- Holds the tool bearing in a picking robot's carrier.
- Datum: bearing axis, top face of the outer ring.
- Bearing: 50 x 66 x 8 mm, sealed. Its outer ring stands 0.15 mm above the carrier's face; only the ring outside 62 mm may be touched.
- Carrier: round well, 92 mm across, with eight M3 threads on a 75 mm circle.
- A hub flange, 54 mm across and 5 mm high, turns inside the retainer. The gap should keep dirt off the bearing.
- Load: small in work. If the tool's drive shaft runs out of stroke, it pulls with up to 1.6 kN, where its overload release lets go. It can lean about 40 degrees then, and pulls at a joint 46 mm above the datum, so it lifts the bearing and tips it.
- 150 a year, in a dry hall.

A flat ring does this job, turned from 6061 tube: 84 mm outside, 56 mm bore, 4 mm thick. The bore leaves 1 mm round the turning flange, a narrow gap that shields the bearing.

The underside is relieved 0.5 mm out to 62 mm, so the ring presses only on the bearing's outer ring. That ring stands 0.15 mm proud, so the screws clamp the bearing before the retainer can touch the carrier.

At this thickness the ring bears the 1.6 kN pull easily. At 40 degrees the pull lifts the bearing with 1.2 kN and tips it with 1.03 kN x 50 mm = 51 Nm. On the worst side, at the bearing ring's radius of 32 mm, that is like an even pull of 1.2 + 2 x 51 / 32 = 4.4 kN, or 550 N for each of eight screws. The retainer's rim bears on the carrier 4.5 mm outside the screws, so the worst screw takes 550 x 10 / 4.5 = 1,200 N, which a stainless M3 of class A2-70 holds. The ring bends over the 5.5 mm between bearing and screw circle. With the countersinks taken off, 182 mm of circumference is left, and 4,400 x 5.5 / (182 x 4² / 6) = 50 MPa. The countersunk heads keep the top flat.

CAD program (FreeCAD, mm):

```python
"""Retainer. Clamps the tool bearing's outer ring and shields its balls."""

import math
import FreeCAD as App
import Part
from FreeCAD import Vector

LEAD = 0.5
CLEAR = {3: 3.4, 4: 4.5, 5: 5.5, 6: 6.6, 8: 9.0}
SUNK_HEAD = 2.24  # ISO 10642, times the thread
TOOL_SHOULDER_D = 62
RETAINER_D, RETAINER_BORE, RETAINER_T, RETAINER_RELIEF, RETAINER_PCD, RETAINER_SCREWS = 84, 56, 4, 0.5, 75, 8


def polar(radius, angle):
    return radius * math.cos(math.radians(angle)), radius * math.sin(math.radians(angle))


def circle_of(diameter, count, start=0):
    return [polar(diameter / 2, start + 360 * k / count) for k in range(count)]


def from_above(points, z):
    return [Vector(x, y, z) for x, y in points]


def drilled(shape, top, diameter, depth):
    return shape.cut(Part.makeCylinder(diameter / 2, depth, top - Vector(0, 0, depth)))


def countersunk(shape, top, diameter):
    return shape.cut(Part.makeCone(0, diameter / 2, diameter / 2, top - Vector(0, 0, diameter / 2)))


ring = Part.makeCylinder(RETAINER_D / 2, RETAINER_T)
ring = ring.makeChamfer(LEAD, [e for e in ring.Edges if abs(e.CenterOfMass.z - RETAINER_T) < 1e-6])
ring = ring.cut(Part.makeCylinder(RETAINER_BORE / 2, RETAINER_T))
ring = ring.cut(Part.makeCylinder(TOOL_SHOULDER_D / 2, RETAINER_RELIEF))
for top in from_above(circle_of(RETAINER_PCD, RETAINER_SCREWS), RETAINER_T):
    ring = drilled(ring, top, CLEAR[3], RETAINER_T)
    ring = countersunk(ring, top, SUNK_HEAD * 3)

result = ring
Part.show(result)
```
